Five of these stand between a robot car's circuit board and its controller, so 15,000 a year. Each holds the controller at one point and carries a signal or its 3 V supply, 30 mA at most.

Start from the front face of the circuit board, which is 1.6 mm thick and can be drilled to suit. A cell holder lies flat against its back, so nothing may stick out there. Header tails rise 1.4 mm from the front. The controller, also 1.6 mm thick, has a part that hangs 5.45 mm off its back, right over those tails; leave at least 1 mm between them.

The controller's hole is 4 mm, with a contact ring out to 5.4 mm. Pupils fix it with an M3 x 6 countersunk screw, whose head ends up 0.8 mm proud. When the board is slid out, a fixed lip passes 2.8 mm from the hole's centre line.

It has to conduct, take solder and hold a thread that children use again and again. Free-cutting brass does all three, and the post can be turned, tapped and parted off in one chucking. Tin plating then helps the solder.

The height follows from the parts in between: 5.45 + 1.4 + 1 = 7.85 mm, so 8. The passing lip limits the diameter. At 5 mm it clears by 0.3; a 6 mm post would strike it.

That has a price. With its edge chamfered, the end face is 4.6 mm across and meets the controller's ring only outside the 4 mm hole, on a band 0.3 mm wide. The countersunk head centres the controller and presses it on.

A 4.2 mm spigot, 1.4 long, is soldered into the board and ends 0.2 short of its back. The M3 thread runs right through, and the screw enters 6 - 0.8 - 1.6 = 3.6 mm.

The part in FreeCAD (millimetres):

```python
"""Contact post."""

import FreeCAD as App
import Part
from FreeCAD import Vector

POST_D = 5
POST_H = 8
POST_THREAD = 3
SPIGOT_D = 4.2
SPIGOT_L = 1.4
POST_CHAMFER = 0.2
SINK = 0.1

post = Part.makeCylinder(POST_D / 2, POST_H)
spigot = Part.makeCylinder(SPIGOT_D / 2, SPIGOT_L, Vector(0, 0, -SPIGOT_L))
post = post.fuse(spigot).removeSplitter()

# outer rims at the two ends
rims = [
    e for e in post.Edges
    if isinstance(e.Curve, Part.Circle)
    and min(abs(e.CenterOfMass.z + SPIGOT_L), abs(e.CenterOfMass.z - POST_H)) < 1e-4
]
post = post.makeChamfer(POST_CHAMFER, rims)

# through hole with a 90 degree countersink at the top
hole = Part.makeCylinder(POST_THREAD / 2, POST_H + SPIGOT_L + 2, Vector(0, 0, -SPIGOT_L - 1))
sink = Part.makeCone(POST_THREAD / 2, POST_THREAD / 2 + SINK, SINK, Vector(0, 0, POST_H - SINK))
post = post.cut(hole).cut(sink)

result = post
Part.show(result)
```
